Under the equipment floor of a battery transfer cart, three of these members span between two side sills and hold up the floor plate. The side sills are 20 mm high with inner faces 894 mm apart, the floor plate's underside is 90 mm above the ground, and nothing here may come lower than 60 mm. The worst-placed member bears half of a 260 kg battery, centred 200 mm to one side of the cart's middle; the battery draws out 630 mm to that side on rails screwed down 410 mm out and 50 mm beyond the middle, and 180 members are needed a year for dry halls.

With only 30 mm between the floor plate and the lowest permitted level, the member must be shallow. I choose 40 × 20 × 3 rectangular tube in S235, laid flat. It matches the side sills' height, so all the sills can be welded on one flat surface, and its 40 mm width gives the plate a broad seat.

Half the battery is 1.28 kN, standing 247 mm from one end and 647 mm from the other. The moment is 1.28 × 247 × 647/894 = 228 Nm. With a section modulus of about 1.76 cm³ the stress is 130 MPa, before the floor plate takes its share. Drawn out, the battery pulls up 1.28 × 420/460 = 1.17 kN at the inner screws, which bends the tube about as much the other way.

The tube is sawn square to 894 mm, so its ends butt against the side sills. Welding would seal it, so a 6 mm hole at mid-length lets hot air out. The hole faces the ground.

The model, in FreeCAD:

```python
"""Cross sill, drawn about its own middle: Z runs along the tube, and -Y faces the ground."""

import FreeCAD as App
import Part
from FreeCAD import Vector

WIDTH = 1000
SIDE_Y = WIDTH / 2
SKIN = 3
INNER_Y = SIDE_Y - SKIN
SILL = (40, 20, 3, 4.5)  # tubes: width, height, wall, radius
VENT_D = 6
TAB_T = 10
SILL_Y = INNER_Y - TAB_T - SILL[0] / 2


def rounded_bar(w, h, r, length):
    """A solid bar along Z with rounded long edges, centred on the origin."""
    bar = Part.makeBox(w, h, length, Vector(-w / 2, -h / 2, -length / 2))
    long_edges = [e for e in bar.Edges if abs(e.CenterOfMass.z) < 0.001]
    return bar.makeFillet(r, long_edges)


def tube(section, length):
    """A hollow section along Z, vented for welding."""
    w, h, wall, r = section
    outer = rounded_bar(w, h, r, length)
    inner = rounded_bar(w - 2 * wall, h - 2 * wall, r - wall, length)
    vent = Part.makeCylinder(VENT_D / 2, wall, Vector(0, -h / 2, 0), Vector(0, 1, 0))
    return outer.cut(inner).cut(vent)


result = tube(SILL, 2 * SILL_Y - SILL[0])
Part.show(result)
```
